Between the copper and the punched steel of a 48 V motor winding there has to be a barrier, one for each of 24 slots. The slot lies between two teeth 15° apart with parallel stems 3.8 mm wide. Measured along a tooth from the motor's axis, it runs from the back of the tooth tip at 31.9 mm to the floor at 40.07 mm, with its corners at both rounded to 0.4 mm, and it opens to the bore through a 2.5 mm gap that a winding needle must pass. The core is 14.7 mm long, and the cap at each end has a recess 0.6 mm deep around the slot's edge. The drive trips at 110 °C. 5,000 motors are built a year, which makes 120,000 liners.

At 48 V the liner's main task is to keep the enamel off burrs and sheet edges, so thin film is enough. PET at 0.15 mm is cheap, takes a hot crease and is rated for about 130 °C, above the trip. It is cut on a steel-rule die and folded over a form of the slot.

The film follows both stems and the floor, with its folds rounded to 0.4 mm. At the bore each edge turns 0.9 mm under the tooth tip. This covers most of the back of the tip and stops short of the opening, so the needle's way stays free.

The liner is 15.7 mm long. It stands 0.5 mm out of each end of the core, past the sharp edge, and leaves 0.1 mm in each cap's recess. The caps then keep it from sliding out.

CAD program (build123d, mm):

```python
"""Slot liner."""

import functools
import math
from build123d import *

TEETH = 24
TOOTH_PITCH = 360 / TEETH
LAMINATIONS = 42
LAMINATION_T = 0.35
STACK = LAMINATIONS * LAMINATION_T
STEM_W = 3.8
TIP_BACK = 31.9  # from the axis along a tooth, to the back of its tip
SLOT_FLOOR = 40.07  # from the axis along a tooth, to the yoke
SLOT_CORNER_R = 0.4
LINER_T = 0.15
LINER_CUFF = 0.5  # past each end of the stack, into the caps
LINER_FLAP = 0.9  # under the tooth tip


def turned(angle, x, y=0, z=0):
    """The point (x, y, z), turned about the motor's axis."""
    return Vector(x, y, z).rotate(Axis.Z, angle)


def on_tooth(along, aside):
    """A point of the slot that lies on +X, measured along and aside from the tooth on its clockwise side."""
    point = turned(-TOOTH_PITCH / 2, along, aside)
    return point.X, point.Y


def slot_wall():
    """Corners of a slot's clockwise half, from behind the tooth tip to the middle of the floor."""
    return [on_tooth(TIP_BACK, STEM_W / 2), on_tooth(SLOT_FLOOR, STEM_W / 2), (SLOT_FLOOR / math.cos(math.radians(TOOTH_PITCH / 2)), 0)]


def liner_outline():
    """Corners of a liner's outer face, from flap to flap."""
    half = [on_tooth(TIP_BACK, STEM_W / 2 + LINER_FLAP), *slot_wall()]
    return half + [(x, -y) for x, y in half[-2::-1]]


@functools.cache
def make_slot_liner():
    with BuildPart() as liner:
        with BuildSketch(Plane.XY.offset(LINER_CUFF)):
            with BuildLine():
                FilletPolyline(*liner_outline(), radius=SLOT_CORNER_R)
                offset(amount=LINER_T, side=Side.LEFT)
            make_face()
        extrude(amount=-STACK - 2 * LINER_CUFF)
    return liner.part


result = make_slot_liner()
```
